The turning unit on a glue dispenser's table is a box with an open right side. This part shuts it and carries a bracket for a drag chain. Places are from the middle of that side: rearward first, then upward.
- The side is 110 deep and 159 high. It has M3 threads at ±28, ±73.5.
- The bracket bolts on from outside with two M3 screws at (19, -23.5) and (19, -37.5). Nobody can reach a loose nut behind them.
- The chain loads the bracket with up to 10 N, 77 out from the cover.
- A 5 mm motor lead and a 3 mm switch lead enter at (35.5, -56.25), through a bought rubber grommet for a 16 mm hole in a 2 mm panel.
- It comes off for work on the belt, and may be splashed with glue.
- 300 a year.

This is a flat sheet cut by laser. The grommet asks for a 2 mm panel, and that thickness also suits pressed-in nuts, so the cover is 2 mm 5052-H32. It measures 110 x 158 mm, half a millimetre short at top and bottom, so it can't stand on the table or stick out above the box.

The bracket's screws need a thread that 2 mm of aluminium can't give: four turns of M3 would soon strip. Two holes take self-clinching nuts from the inside, which stay in place when the bracket comes off. Both holes are 4.25 mm, with a tolerance of +0.08 and nothing below: the shank of a common M3 nut measures up to 4.22 mm, so a 4.2 mm hole could be 0.02 mm too small to let it in. The chain's 10 N at 77 mm makes 0.77 N m; across nuts 14 mm apart that is 55 N, little for such nuts.

Four 3.4 mm holes match the box's threads, and a 16 mm hole takes the grommet. Tumbling and anodising finish it.

The part in CadQuery (millimetres):

```python
"""Rotary right cover."""

import cadquery as cq

CLEARANCE = {3: 3.4, 4: 4.5, 5: 5.5, 6: 6.6}  # ISO 273 medium
LEAD_GROMMET = (16, 21)
U_H = 159
U_D = 110
U_SHELF_T = 12
U_COVER_T = 2
CLINCH = {3: (4.25, 6.3, 1.5), 4: (5.4, 7.9, 2)}  # self-clinching nuts: hole (+0.08, -0), body, height
ARM_NUT_HOLES = [(19, -23.5), (19, -37.5)]
U_LEAD_HOLE = (35.5, -56.25)

result = (
    cq.Workplane("XY")
    .box(U_D, U_H - 1, U_COVER_T, centered=(True, True, False))
    .edges("|Z")
    .fillet(1)
    .faces(">Z")
    .workplane(origin=(0, 0, 0))
    .rarray(2 * 28, U_H - U_SHELF_T, 2, 2)
    .hole(CLEARANCE[3])
    .pushPoints(ARM_NUT_HOLES)
    .hole(CLINCH[3][0])
    .pushPoints([U_LEAD_HOLE])
    .hole(LEAD_GROMMET[0])
)
```
